Both ends of a spray boom need a pipe thread, one for the feed and one for a plug. The boom is a 20 × 2 mm stainless tube, too thin to be threaded itself.

What the end fitting has to do:
- Take a G3/8 male thread, 10 mm long, on the boom's axis.
- Hold the tube in line, with its end 18 mm from the threaded face.
- Let 26 l/min through with no bore narrower than 15 mm.
- Stand 40 bar, and a bending moment of 17 N m when a plant snags the boom.
- Resist crop chemicals, inside and out.
- Suit both ends of the boom: 120 a year.
- At the plug end, be welded to a port collar that sits on the tube right against the fitting. The collar's flat face reaches at least 16.5 mm from the boom's axis.

A short turned sleeve in 316 does it, 26 mm across and 26 mm long, welded in place.

One end has 12 mm of G3/8 thread, 2 mm more than the mating thread. The other is bored 20.2 mm, 8 mm deep. The tube pushes in against the step, which sets its end at 18 mm and holds it in line while it is welded. Between the two lies the thread's 15.25 mm core bore, so the flow is not throttled.

The thinnest wall is round the tube: (26 − 20.2) / 2 = 2.9 mm. At 40 bar it sees 4 × 10.1 / 2.9 = 14 MPa, and the snag adds 17,000 / 1,097 = 15 MPa.

The outside is plain and round, so the sleeve fits either end in any position, and the weld can be run all round: to the tube at the feed end, and to the collar at the plug end, where a ledge of at least 16.5 − 13 = 3.5 mm is left for it.

The model, in FreeCAD:

```python
"""Boom socket. G3/8 at z = 0, and the tube's seat at the other end."""

import FreeCAD as App
import Part
from FreeCAD import Vector

G14, G38 = 13.16, 16.66
THREAD = {4: (0.7, 3.3), 5: (0.8, 4.2), 6: (1, 5), 8: (1.25, 6.8), 10: (1.5, 8.5), 12: (1.75, 10.2), G14: (1.337, 11.8), G38: (1.337, 15.25)}
LEAD_IN = 0.5
PORT_THREAD = 12
BOOM_D = 20
BOOM_SOCKET_D = 26
BOOM_SOCKET_L = 26
BOOM_SOCKET_SEAT = 8
COLLAR_BORE = BOOM_D + 0.2

socket = Part.makeCylinder(BOOM_SOCKET_D / 2, BOOM_SOCKET_L)
socket = socket.makeChamfer(LEAD_IN, [e for e in socket.Edges if isinstance(e.Curve, Part.Circle)])
socket = socket.cut(Part.makeCylinder(THREAD[G38][1] / 2, BOOM_SOCKET_L))
socket = socket.cut(Part.makeCylinder(COLLAR_BORE / 2, BOOM_SOCKET_SEAT, Vector(0, 0, BOOM_SOCKET_L - BOOM_SOCKET_SEAT)))
socket = socket.cut(Part.makeCylinder(G38 / 2, PORT_THREAD))

result = socket.removeSplitter()
Part.show(result)
```
